Sixty of these a year each hold a sprung castor under the front of a driverless tugger with a pipe frame. Take the castor's swivel axis and the floor as datum. The castor's packed top face is 80 mm across the vehicle and 100 mm along it, lies 154 mm up, and has four M8 holes at 60 × 80 mm. Two crosswise 28 mm pipes run 98.5 mm ahead of and behind the axis, 140 mm up. Clamp joints on them have their undersides at 123.5 mm: one begins 46 mm inboard of the axis and runs inboard, the other begins 5.5 mm inboard and runs outboard. Between them, 25.5 mm inboard, a clip on each pipe offers two M6 threads, 24 mm either side of the pipe's axis. Two lengthwise pipes run at the same height, 62.5 mm either side of the swivel axis, and their joints leave 92 mm between them for the plate to rise through. The wheel pushes up with 260 N standing and 350 N at full travel, 35 mm off the axis in any direction.

The castor's seat is 30.5 mm higher than the joints' undersides, so a flat plate can't serve. I fold 4 mm S235 to a hat: the crown's underside is at 154 mm, and two feet bear up against the joints.

The wheel's push presses the feet onto the joints, so the clips only keep them there. Each foot reaches a joint on either side of its clip, so it can't rock.

With the wheel trailing toward one foot, that foot takes 350 × (0.5 + 35/197) = 237 N. At 39.5 mm from the hat's wall this is 9.4 N m on 88 × 4²/6 = 235 mm³, or 40 MPa.

The walls stand 110 mm apart inside. With a 4 mm bend radius, the 100 mm castor top clears the bends by 1 mm at each end. The four 9 mm castor holes lie close to the bends, so they are drilled after folding. Laser and press brake need no tooling of their own.

CAD program (OpenSCAD, mm):

```openscad
/* Caster plate. About the swivel's axis, for the left side; it is turned round for the right. Its crown rises between the rails to the caster's height.
Each saddle draws a foot up onto two joints, one on either side of it. */

$fn = 96;
eps = 0.01;

PIPE_D = 28;
PIPE_R = PIPE_D / 2;
SIDE_X = 350;
LOW_Z = 140;
BULK_Y = 197;                                 // from the front crosswise pipe to the rear one
INNER_X = 225;
JOINT_T = 2.5;
JOINT_R = PIPE_R + JOINT_T;
SADDLE_HOLE = 24;
SADDLE_FOOT = 31;
CASTER_SADDLE_X = 262;
PLATE = 4;
CLEAR_6 = 6.6;
CLEAR_8 = 9;
CASTER_X = (INNER_X + SIDE_X) / 2;
CASTER_H = 150;
CASTER_HOLES = [60, 80];
CASTER_FOOT_Z = LOW_Z - JOINT_R - PLATE;
CASTER_SEAT_Z = CASTER_H + PLATE;             // the packer's thickness levels the nose
CASTER_CROWN = [88, 110];
CASTER_PLATE_HOLE = 40;
CASTER_LOBE = [16, 20];
SIDES = [1, -1];

x = CASTER_CROWN[0] / 2;
y = CASTER_CROWN[1] / 2;
rail = BULK_Y / 2;
saddle = CASTER_SADDLE_X - CASTER_X;
root = rail - SADDLE_FOOT;
end = rail + SADDLE_FOOT + 3;
lobe = -x - CASTER_LOBE[0];
toe = CASTER_LOBE[1] / 2;
FOOT_R = 6;
SPARE = 20;                                   // stock past the cut ends, so that they stay square

function grid(w, h) = [for (u = [-w / 2, w / 2], v = [-h / 2, h / 2]) [u, v]];

// Rounds the outer corners to the one radius and the inner corners to the other.
module rounded(outer, inner) {
    offset(r = outer) offset(delta = -outer)
        offset(r = -inner) offset(delta = inner)
            children();
}

module holes(d, z, spots = [[0, 0]]) {
    for (p = spots)
        translate([p[0], p[1], z - eps])
            cylinder(d = d, h = PLATE + 2 * eps);
}

module foot() {
    difference() {
        rounded(FOOT_R, FOOT_R)
            polygon([
                [x, root - SPARE], [x, rail + toe],
                [saddle + 14, end], [saddle - 14, end],
                [lobe, rail + toe], [lobe, rail - toe],
                [-x, root + 5], [-x, root - SPARE]
            ]);
        translate([-x - 1, root - SPARE - 1])
            square([2 * x + 2, SPARE + 1 - eps]);
    }
}

// The space under the sheet, with the bends' radii.
module underside() {
    w = root + SPARE;
    rounded(PLATE, 2 * PLATE)
        polygon([
            [-w, CASTER_FOOT_Z - SPARE], [w, CASTER_FOOT_Z - SPARE],
            [w, CASTER_FOOT_Z], [y, CASTER_FOOT_Z],
            [y, CASTER_SEAT_Z], [-y, CASTER_SEAT_Z],
            [-y, CASTER_FOOT_Z], [-w, CASTER_FOOT_Z]
        ]);
}

// A sheet that is bent square at its corners, inner radius PLATE.
module folded() {
    intersection() {
        difference() {
            offset(r = PLATE) underside();
            underside();
        }
        translate([-root, CASTER_FOOT_Z - 1])
            square([2 * root, CASTER_SEAT_Z - CASTER_FOOT_Z + PLATE + 2]);
    }
}

difference() {
    union() {
        translate([0, 0, CASTER_FOOT_Z])
            linear_extrude(PLATE) {
                foot();
                mirror([0, 1]) foot();
            }
        translate([-x, 0, 0])
            rotate([90, 0, 90])
                linear_extrude(2 * x) folded();
    }
    holes(CASTER_PLATE_HOLE, CASTER_SEAT_Z);
    holes(CLEAR_8, CASTER_SEAT_Z, grid(CASTER_HOLES[0], CASTER_HOLES[1]));
    holes(CLEAR_6, CASTER_FOOT_Z, [for (s = SIDES, u = SIDES) [saddle, s * rail + u * SADDLE_HOLE]]);
}
```
